One shape is to serve as thigh and shank of a walking robot, eight a year, joining a knee actuator to a hinge 76 mm away that passes on up to 2.5 N m. From the knee axis, along x, with z toward the hinge, the knee case is 31 mm wide with its front at y -15.5 and M2 threads there at x ±2.5 and ±8, z 8 and 24, while another link with 11 mm round ends turns about that axis just outside the case, at x ±19.5 to 21.5; the hinge has a driven disc at x 19.5 or -19.5 with a 7.97 mm spigot and four M2 screws on a 16 mm circle, and a 7.92 mm pivot opposite. The outer side also carries a battery holder on two M2 screws at y ±6, z 19, or a fuse holder 14 mm wide, centred at y -3, z 36, with a 5 mm row of leads behind it, both tied on.

The link has to hold the knee case from the front and reach a hinge on both sides, which makes a channel: a web on the case and two cheeks. It is laser-cut and folded from 2 mm 5052-H32.

The hinge torque enters one cheek in its plane. At the 22 mm wide end that is 2500 / (2 x 22² / 6) = 15 MPa, and under 20 across the screw holes. The weak spot is the web: between cheek and case, its 19 mm from z 13 to 32 take the same torque as a twist, 3 x 2500 / (19 x 2²) = 99 MPa in shear, and 5052-H32 typically yields at about 110, but is only sure of 160 in tension, which is 92 in shear. So the link as drawn may take a set at the peak. Web and folds must run up to z 40, where their 27 mm bring the twist down to 3 x 2500 / (27 x 2²) = 69 MPa. They then close the cheek's front edge at z 36, so the fuse holder's tie needs a second slot in front of the holder, 2 x 3.5 mm, from y -12 to -10. The cheeks lie in the same planes as the other link's ends, so they start at z 13 and leave 2 mm round them. Only the web, 31 mm wide there, goes on down to z 2 for the lower screws.

Both cheeks have the same 8 mm bore and four screw holes, so either can take the driven disc and one shape fits left and right. The bores are reamed in line after folding. Above the web the cheeks taper from 24 to 22 mm. A slot of 3 x 3.5 mm at z 36 lies between fuse holder and leads, and takes the ties of both.

CAD program (build123d, mm):

```python
"""Leg link. Thigh and shank: the web lies on the knee servo's front, the cheeks reach up to the hip's or ankle's pitch axis."""

import math
from build123d import *

T = 1.5
FRAME_T = 2  # the link's sheet
M2_CLEAR = 2.2
CASE = 31
HALF = CASE / 2
HORN_PCD = 16
HORN_Z = HALF + 4
IDLER_D = 8
GRID, PAIR = 8, 2.5
NEAR = 8
FAR = 24
HORN_HOLES = [(HORN_PCD / 2 * math.cos(math.radians(a)), HORN_PCD / 2 * math.sin(math.radians(a))) for a in range(45, 360, 90)]
FORK_W = 22
EAR = FORK_W / 2
THIGH = 76
LINK_ROOT, LINK_FOLD_END, LINK_BACK = 13, 32, 12
HOLDER_HOLES = [(-6, 19), (6, 19)]
BUS_D = 1.3
SENSOR_D = 2.4
POWER_D, FEEDER_D = 2.3, 3  # silicone wire, 18 and 16 AWG
FUSE_HOLDER = (9, 14, 16)
FUSE_Y = -3
FUSE_Z = -40
TIE_SLOT_L = 3.5
TIE_BAR_MIN = 3.5
TIES = {  # the sheet's thickness, the cores side by side, and how many layers of them
    "Feeder tie": (T, [FEEDER_D] * 3, 1), "Hub tie": (FRAME_T, [FEEDER_D] * 3, 1), "Supply tie": (T, [POWER_D] * 2, 2), "Bracket tie": (T, [POWER_D] * 4, 1),
    "Hip tie": (FRAME_T, [BUS_D, POWER_D, POWER_D, SENSOR_D, BUS_D], 1), "Thigh tie": (FRAME_T, [BUS_D, SENSOR_D, BUS_D], 1), "Shank tie": (T, [BUS_D, SENSOR_D], 1), "Ankle tie": (T, [BUS_D], 1)}
TIE_BAR = {name: max(sum(cores), TIE_BAR_MIN) for name, (_, cores, _) in TIES.items()}


def outline(*corners):
    """A polygon of corners (x, y) or (x, y, radius)."""
    with BuildSketch() as shape:
        points = [c[:2] for c in corners]
        clockwise = sum((b[0] - a[0]) * (b[1] + a[1]) for a, b in zip(points, points[1:] + points[:1])) > 0
        Polygon(*(points[::-1] if clockwise else points), align=None)
        for x, y, radius in (c for c in corners if len(c) == 3):
            fillet(shape.vertices().sort_by_distance((x, y, 0))[0], radius)
    return shape.sketch


def symmetric(*corners):
    """An outline from the corners of its +x half."""
    return outline(*corners, *[(-c[0], *c[1:]) for c in reversed(corners) if c[0]])


def holes(points, diameter=M2_CLEAR):
    with BuildSketch() as shape:
        with Locations(*points):
            Circle(diameter / 2)
    return shape.sketch


def horn_pattern(*centres):
    """Every cheek takes a horn or an idler bush: a reamed bore and four screw holes."""
    with BuildSketch() as shape:
        with Locations(*centres):
            Circle(IDLER_D / 2)
            with Locations(*HORN_HOLES):
                Circle(M2_CLEAR / 2)
    return shape.sketch


def fold(path, t=T):
    """The section of a sheet whose inner face follows path, turning left at each corner."""
    ways = [(Vector(*b) - Vector(*a)).normalized() for a, b in zip(path, path[1:])]
    outs = [Vector(w.Y, -w.X) * t for w in ways]
    shifts = [outs[0], *(a + b for a, b in zip(outs, outs[1:])), outs[-1]]
    outer = [(x + s.X, y + s.Y) for (x, y), s in zip(path, shifts)]
    return outline(path[0], *[(*p, t) for p in path[1:-1]], path[-1], outer[-1], *[(*p, 2 * t) for p in outer[-2:0:-1]], outer[0])


LINK_BRIGHT = [(-PAIR, NEAR), (PAIR, NEAR)]
LINK_BLACK = [(-GRID, FAR), (GRID, FAR)]

fold_end, holder_end, leads_start = -LINK_BACK, FUSE_Y + FUSE_HOLDER[1] / 2, LINK_BACK - TIE_BAR["Thigh tie"]
with BuildPart() as link:
    extrude(Plane.XY.offset(LINK_ROOT) * fold([(-HORN_Z, fold_end), (-HORN_Z, -HALF), (HORN_Z, -HALF), (HORN_Z, fold_end)], FRAME_T), amount=LINK_FOLD_END - LINK_ROOT)
    extrude(Plane.XZ.offset(HALF) * symmetric((HALF, 2, 3), (HALF, LINK_ROOT)), amount=FRAME_T)
    for start in (HORN_Z, -HORN_Z - FRAME_T):
        with BuildSketch(Plane.YZ.offset(start)):
            add(outline((fold_end, LINK_ROOT), (LINK_BACK, LINK_ROOT, 4), (LINK_BACK, LINK_FOLD_END), (EAR, THIGH), (-EAR, THIGH), (fold_end, LINK_FOLD_END)))
            with Locations((0, THIGH)):
                Circle(EAR)
            add(horn_pattern((0, THIGH)), mode=Mode.SUBTRACT)
            add(holes(HOLDER_HOLES), mode=Mode.SUBTRACT)
            with Locations(((holder_end + leads_start) / 2, THIGH + FUSE_Z)):  # one slot for the fuse holder's tie and the leads'
                RectangleRounded(leads_start - holder_end, TIE_SLOT_L, 0.4, mode=Mode.SUBTRACT)
        extrude(amount=FRAME_T)
    extrude(Plane.XZ.offset(HALF) * holes(LINK_BRIGHT + LINK_BLACK), amount=FRAME_T, mode=Mode.SUBTRACT)

result = link.part
```
